Two antenna cables run down the outside of a satellite's wall and go in through a hole. The hole needs a cover that guides the cables and shields the opening.

Datum: the hole's centre, on the wall's outer face, with y pointing up.

- Wall: 26.2 mm thick, with a 30 mm hole. Two M5 screws come through from inside at (−29, −26) and (29, 26) mm; 8.8 mm of each stands out.
- Cables: 11 mm in diameter, coming down side by side at x = −7 and +7 mm, 32 mm off the wall. Inside the cover each turns toward the hole as a 5 mm cable.
- Nothing may be reached or loosened from outside.
- Air must be able to leave during the ascent.
- Sunlight, radiation and vacuum.
- One a year.

For one piece a year, milling from a 6061-T6 block beats folding and welding a small box, and it leaves metal where the screws need it.

The cover is 76 × 70 × 50 mm and open toward the wall. Its pocket is 40 × 62 mm and 45 mm deep, which surrounds the 30 mm hole and gives the cables room to turn. The roof is 5 mm and the upper and lower walls are 4 mm.

The two end walls are 18 mm thick because the M5 threads stand in them. They are tapped 12 mm deep for the 8.8 mm of screw, from the wall side, so the outside has no fasteners.

Two 11.5 mm holes in the upper wall pass the cables, 32 mm off the wall. Their quarter millimetre of play all round, and the open wall hole, let the air out. The web between the holes is only 2.5 mm, but it carries nothing.

The model, in build123d:

```python
"""Feed cover."""

from functools import cache
from build123d import *

FEED_BOX = (76, 70, 50)
COVER_END = 18
STALK_D = 15.875
COAX_D = 11
COAX_H = 32
STALK_BOSS = (30, 15)
STALK_SEAT = 13
PITCH = {3: 0.5, 4: 0.7, 5: 0.8, 6: 1.0, 8: 1.25, 10: 1.5, 16: 2.0}
Z = Vector(0, 0, 1)
UP = (Align.CENTER, Align.CENTER, Align.MIN)
CUT = Mode.SUBTRACT


def facing(point, way, x_dir=None):
    """The place at a point whose z axis runs along way."""
    return Plane(origin=point, z_dir=way, x_dir=x_dir).location


def peg(d, length, points, way=Z, mode=Mode.ADD):
    with Locations(*[facing(p, way) for p in points]):
        Cylinder(d / 2, length, align=UP, mode=mode)


def drill(d, depth, points, way=-Z):
    peg(d, depth, points, way, CUT)


def tap(d, depth, points, way=-Z):
    """A blind tapped hole, with its core three pitches deeper."""
    drill(d, depth, points, way)
    drill(d - PITCH[d], depth + 3 * PITCH[d], points, way)


def slab(length, width, radius, z0, z1, mode=Mode.ADD, at=(0, 0)):
    with BuildSketch(Plane.XY.offset(z0), mode=Mode.PRIVATE) as face:
        with Locations(at):
            RectangleRounded(length, width, radius)
    extrude(face.sketch, z1 - z0, mode=mode)


def at_z(points, z):
    return [(u, v, z) for u, v in points]


def turned_by(point, degrees):
    v = Vector(*point, 0).rotate(Axis.Z, degrees)
    return v.X, v.Y


def cover_screws(size, about=(0, 0), angle=0):
    return [(about[0] + a, about[1] + b) for a, b in (turned_by((s * (size[0] - COVER_END) / 2, s * (size[1] - COVER_END) / 2), angle) for s in (-1, 1))]


@cache
def make_cover(size, ports, stalk=None):
    """A box of the antenna feed, open at z = 0, where it lies on the wall; z points away from the wall. ports: (mouth, way) of its cable holes."""
    length, width, height = size
    with BuildPart() as cover:
        slab(length, width, 6, 0, height)
        chamfer(cover.edges().group_by(Axis.Z)[-1], 2)
        slab(length - 2 * COVER_END, width - 8, 9, 0, height - 5, CUT)
        tap(5, 12, at_z(cover_screws(size), 0), Z)
        for mouth, way in ports:
            drill(COAX_D + 0.5, COVER_END + 2, [mouth], way)
        if stalk:
            peg(*STALK_BOSS, [(*stalk, height)], -Z)
            drill(STALK_D + 0.125, STALK_SEAT, [(*stalk, height)])
            drill(8, STALK_BOSS[1], [(*stalk, height)])
    return cover.part


FEED_PORTS = [(u, FEED_BOX[1] / 2, COAX_H) for u in (-7, 7)]
FEED_COVER = (FEED_BOX, tuple((port, (0, -1, 0)) for port in FEED_PORTS))

result = make_cover(*FEED_COVER)
```
